- A stainless cabinet door swings on two of these, one at the floor and one under the lintel.
- Datum: the fixed face that the bush is screwed against.
- Screw: M6 button head, 11.4 mm across, through the bush into that face.
- Door: a 1.5 mm stainless flange, from 3 to 4.5 mm off the datum, with a 9.3 mm hole. It must turn freely and must not lift off.
- At the floor, a loose 3 mm washer with a 9.4 mm bore fills the gap under the flange.
- Door weight: 4 kg, centred 256 mm from the axis. The bushes are 489 mm apart. Someone may lean on the free edge, 522 mm out, with 100 N.
- Opened by hand a few times a day. 240 a year.

The screw has to be tight while the door stays loose, so the bush is longer than the door's flange is high. Its 9 mm neck is 6 mm long and the flange ends at 4.5, which leaves 1.5 mm of play under the collar.

The collar, 13 mm across and 1.5 thick, is wider than the 9.3 mm hole and keeps the door from lifting off. It also gives the screw head its full seat. The bore is 6.2 mm, close to the screw, so the axis does not wander.

Weight and a leaning hand put about 127 N on a bush: 20 + 107. Over 9 x 1.5 mm of flange that is 9 MPa. Brass takes this and does not gall against stainless, as a stainless bush would. It is turned from bar, parted off and faced, with a small chamfer at the foot to find the hole.

CAD program (FreeCAD, mm):

```python
"""Hinge bush. The door turns on its neck, under its collar."""

import FreeCAD as App
import Part
from FreeCAD import Vector

PIVOT_D = 9
BUSH_BORE, BUSH_NECK, BUSH_L = 6.2, 6, 7.5


def turned(*profile):
    """Revolves (diameter, z) corners about z."""
    points = [Vector(d / 2, 0, z) for d, z in profile]
    half = Part.Face(Part.makePolygon(points + points[:1]))
    return half.revolve(Vector(0, 0, 0), Vector(0, 0, 1), 360)


bush = turned(
    (BUSH_BORE, 0),
    (PIVOT_D - 0.6, 0),
    (PIVOT_D, 0.5),
    (PIVOT_D, BUSH_NECK),
    (PIVOT_D + 4, BUSH_NECK),
    (PIVOT_D + 4, BUSH_L),
    (BUSH_BORE, BUSH_L),
)

result = bush
Part.show(result)
```
